The ends of a quadcopter's two skids, 16 mm aluminium tubes, need a foot that the aircraft stands on and that closes the open tube against dirt. Measured from the skid's axis, a hard plastic clamp elsewhere on the tube reaches down 9.8 mm and must not be the first thing to touch a flat floor. A touchdown puts up to about 105 N on one foot, it must stay on when the skid drags through grass, lives in sun and dust, and is replaced by hand; 4,000 a year.

Standing on rubber gives grip and takes the sharp edge off a touchdown, and EPDM stands up to sun and ozone. It is pressed in a simple mould parted at its widest ring.

The outside is 20 mm, so the foot meets the floor at 10 mm, 0.2 mm before the clamp. That is little: under 105 N the rubber will squash and the clamp may touch as well.

The bore is 15.5 mm on a 16 mm tube, and the cap grips 19 mm of its length, so it holds by stretch alone and pulls off by hand. A small lead-in at the mouth helps it start. The closed end is 3 mm thick over the tube's sawn edge, with a 2.5 mm radius outside so that it slides over grass instead of digging in.

The model, in OpenSCAD:

```openscad
// Skid cap. The tube's end lies on z = 0.

$fn = 96;

SKID_D = 16;
CAP_D = 20;
CAP_L = 22;
CAP_END = 3;
CAP_GRIP = 0.5;
CAP_FILLET = 2.5;

r = CAP_D / 2;
bore = (SKID_D - CAP_GRIP) / 2;
mouth = CAP_END - CAP_L;

// A closed (radius, z) profile revolved about z.
module turned(profile) {
    rotate_extrude() polygon(profile);
}

turned(concat(
    [[0, 0], [bore, 0], [bore, mouth + 0.6], [bore + 0.5, mouth], [r - 0.5, mouth], [r, 0]],
    [for (a = [0 : 360 / $fn : 90])
        [r - CAP_FILLET + CAP_FILLET * cos(a), CAP_END - CAP_FILLET + CAP_FILLET * sin(a)]],
    [[0, CAP_END]]
));
```
